- Five million a year of a captive M6 x 1 thread, class 6H, that lies loose in a sheet-metal pocket behind a rack rail.
- Datum: the two ledges it is drawn onto, and the screw axis midway between them.
- Ledges: 8.2 mm apart. They lie on a rail with a 9.5 mm square hole on the same axis; the load must reach the rail outside that hole.
- Side walls above the ledges: 11.6 mm apart at their closest, just before the 0.6 mm inside radii at the pocket's closed end. They spread by 6 degrees each towards the ledges.
- Fitting to the rail: with the nut inside, each wall is pinched inwards by up to 8.7 degrees, hinging in the closed end 2.6 mm from the axis.
- End stops: 11.8 mm apart, from 2.4 to 5.2 mm above the ledges.
- Closed end: 5.2 mm above the ledges, with a clearance hole for the screw.
- Float wanted: at least 0.2 mm each way across the axis, and some end play.
- Turn against the walls: 10 degrees at most.
- Load: 4 kN from the screw, which enters blind from the ledge side.
- Dry indoor use; automatic feeding; lowest cost.

Walls 11.6 mm apart, less 0.2 mm of float each way, allow 11.2 mm, so the nut is 11 mm square. Pushed up to the closed end, it lets each wall close about 9 degrees; at 11.2 mm it would stop them at under 8. Centred, that puts 0.75 mm on each side beyond the 9.5 mm hole. Corners rounded to 0.6 mm still meet the walls after about 4 degrees.

A thickness of 4.5 mm leaves 0.7 mm of end play and 2.7 mm of full thread between the countersinks, which run 0.9 mm deep to the 5 mm tapping hole. At 4 kN the thread shear is 4000 / (π x 6 x 2.7 x 0.8) = 98 MPa, which even soft C10C bears. Bending asks more: each ledge carries 2 kN about 5 mm from the axis, the thread's half load acts at about 1.7 mm, and 5 mm of metal is left beside the thread, so 2000 x 3.3 / (5 x 4.5² / 6) = 391 MPa. Soft C10C yields near 250 MPa, but heading raises that to some 500 MPa. So C10C is enough if it is not annealed after heading, and it cold-forms well.

At this volume the blank is headed from wire and pierced, then tapped, tumbled and zinc plated. The corners are blunted at 30 degrees outside a 14 mm circle, so the die need not fill them. Both faces carry a 6.8 mm, 90 degree countersink: the screw finds its way in, and the nut can be fed either way up. The hole is drawn plain at 6 mm; the thread is called out.

The model, in CadQuery:

```python
"""Nut. Cold-formed square nut, alike on both faces."""

from math import radians, sqrt, tan
import cadquery as cq

THREAD = 6
NUT_W = 11  # bears on both ledges outside the rail's hole, and limits how far the walls close
NUT_H = 4.5
NUT_CORNER_R = 0.6
NUT_EDGE_R = 0.2
NUT_FACE_D = 14  # outside this circle the corners fall away
NUT_CHAMFER = 30
SINK_D = 6.8  # 90 degrees
NUT_DIAGONAL = NUT_W * sqrt(2)
NUT_DROP = (NUT_DIAGONAL - NUT_FACE_D) / 2 * tan(radians(NUT_CHAMFER))

nut = (
    cq.Workplane("XY")
    .box(NUT_W, NUT_W, NUT_H, centered=(True, True, False))
    .edges("|Z").fillet(NUT_CORNER_R)
    .faces("<Z or >Z").edges().fillet(NUT_EDGE_R)
)

# Blunted corners
blunt = (
    cq.Workplane("XZ")
    .polyline([
        (0, 0), (NUT_FACE_D / 2, 0), (NUT_DIAGONAL / 2, NUT_DROP), (NUT_DIAGONAL / 2, NUT_H - NUT_DROP),
        (NUT_FACE_D / 2, NUT_H), (0, NUT_H),
    ])
    .close()
    .revolve(360, (0, 0, 0), (0, 1, 0))
)
nut = nut.intersect(blunt)

# The countersink on the ledge side leads the screw in
nut = (
    nut.faces(">Z").workplane(origin=(0, 0, 0)).hole(THREAD)
    .faces("<Z or >Z").edges(cq.selectors.RadiusNthSelector(0)).chamfer((SINK_D - THREAD) / 2)
)

result = nut
```
